Between a stiff nylon bar and the skin, on the back of a patient's hand:
- The bar lies under the cloth of a rehabilitation glove, one for each digit. Its underside is flat, 50 mm long and 9 mm wide, with ends rounded by 4 mm and edges rounded by 1 mm. Two 1.2 mm holes, 5 and 13 mm from its rear end, take the stitches that hold it to the cloth, and their thread crosses the underside.
- When the glove closes the finger, the bar's rear end presses on the hand with up to 7 N, for some seconds in every 10, over sessions of 20 minutes.
- The part must spread that load, keep the bar's edges off the skin, and stay in place when the glove is pulled on.
- Needed: 100,000 a year.

The bar itself would put its 7 N on a small spot at its end. A layer of 2 mm foam lets it settle, so that more of its length carries. Only the foam under the bar carries: over the rear half, 25 x 9 mm, the mean pressure is 7 / 225 = 0.031 MPa, or 31 kPa. The bar tilts as it presses, so the pressure grows toward its rear end, to about twice the mean, 62 kPa. The foam must be a firm closed-cell grade, as a soft open one would be crushed flat there.

The pad follows the bar's outline but is 0.5 mm larger all round, at 51 x 10 mm with 4.5 mm corners. Foam, not nylon, is then what the skin meets at the edge, even if the pad is stuck on slightly off centre.

Self-adhesive sheet holds on the whole flat that the bar's rounded edges leave, 48 x 7 mm; a rim of 1.5 mm stays free. It covers the bar's thread, and needs no holes or stitches of its own near the skin. The shape is a single flat outline, so a steel-rule die cuts it. Whether patients tolerate the pressure over a full session is for a wearing test.

CAD program (OpenSCAD, mm):

```openscad
// Stay pad. Self-adhesive foam between a stay and the skin

$fn = 96;

STAY_FRONT = 5;
STAY_BACK = -45;
STAY_WIDTH = 9;
STAY_PAD = 2;
STAY_PAD_WIDTH = 10;

module stay_outline(width) {
    front = STAY_FRONT + (width - STAY_WIDTH) / 2;
    back = STAY_BACK - (width - STAY_WIDTH) / 2;
    radius = width / 2 - 0.5;

    offset(r = radius)
        translate([back + radius, -width / 2 + radius])
            square([front - back - 2 * radius, width - 2 * radius]);
}

linear_extrude(height = STAY_PAD)
    stay_outline(STAY_PAD_WIDTH);
```
